This cylinder is the outer pressure wall of a water pump, and stands between two iron castings whose shoulders are 280 mm apart. Each casting takes it in a 166.2 mm bore, 13 mm deep at the bottom and 14 mm at the top, with a groove 170.8 mm in diameter centred 6.5 mm from the shoulder; an O-ring of 3 mm cord already lies there and must not be cut as the cylinder enters. It is lowered over an inner stack with a 159.7 mm rim, holds water at 90 °C and 16 bar (24 bar on test), and is squeezed endwise by 60 kN; we need 6,000 a year.

Hot water and a long, plain shape point to stainless 304 sheet, 2 mm thick, rolled and butt welded. A rolled shell with a seam is no surface for an O-ring. I therefore roll it to 166.5 mm outside and turn a 14.5 mm land at each end to 166.0 mm, straight through the weld.

The O-ring is squeezed from 3 to 2.4 mm, or 20%. The lands leave 1.75 mm of wall, so the hoop stress is 1.6 × 81.25/1.75 = 74 MPa, and 111 MPa on test.

The O-ring's bore in its groove is 170.8 − 6 = 164.8 mm. Each end starts smaller, at 164.4 mm, with a 0.3 mm nose radius and a 3 mm ramp that spreads the ring gently. The flat left on the end is about 370 mm², which carries 60 kN at about 160 MPa. The 162.5 mm bore clears the stack's rim by 1.4 mm all round.

CAD program (CadQuery, mm):

```python
"""Sleeve."""

import cadquery as cq

SLEEVE_D = 166
SLEEVE_T = 2
SLEEVE_L = 280
SLEEVE_STOCK, SLEEVE_LAND, SLEEVE_RUN_OUT = 0.25, 14.5, 1.5  # the shell is rolled so much larger a side, and a land at each end is turned to size through the seam
SHELL_R = SLEEVE_D / 2 + SLEEVE_STOCK
SLEEVE_LEAD, SLEEVE_LEAD_L, SLEEVE_NOSE_R, SLEEVE_BLEND_R = 0.8, 3, 0.3, 3  # a rounded 15 degree ramp that starts inside the O-ring's bore

SLEEVE_FOOT = [(SHELL_R - SLEEVE_T, 0), (SLEEVE_D / 2 - SLEEVE_LEAD, 0), (SLEEVE_D / 2, SLEEVE_LEAD_L), (SLEEVE_D / 2, SLEEVE_LAND),
               (SHELL_R, SLEEVE_LAND + SLEEVE_RUN_OUT)]
SLEEVE_TOP = [(r, SLEEVE_L - z) for r, z in SLEEVE_FOOT]

result = (
    cq.Workplane("XZ")
    .polyline(SLEEVE_FOOT + SLEEVE_TOP[::-1])
    .close()
    .revolve(360, (0, 0, 0), (0, 1, 0))
    .edges("%CIRCLE")
    .filter(lambda e: min(abs(e.Center().z - z) for z in (SLEEVE_LEAD_L, SLEEVE_L - SLEEVE_LEAD_L)) < 0.01)
    .fillet(SLEEVE_BLEND_R)
    .faces("<Z or >Z")
    .edges(cq.selectors.RadiusNthSelector(-1))
    .fillet(SLEEVE_NOSE_R)
)
```
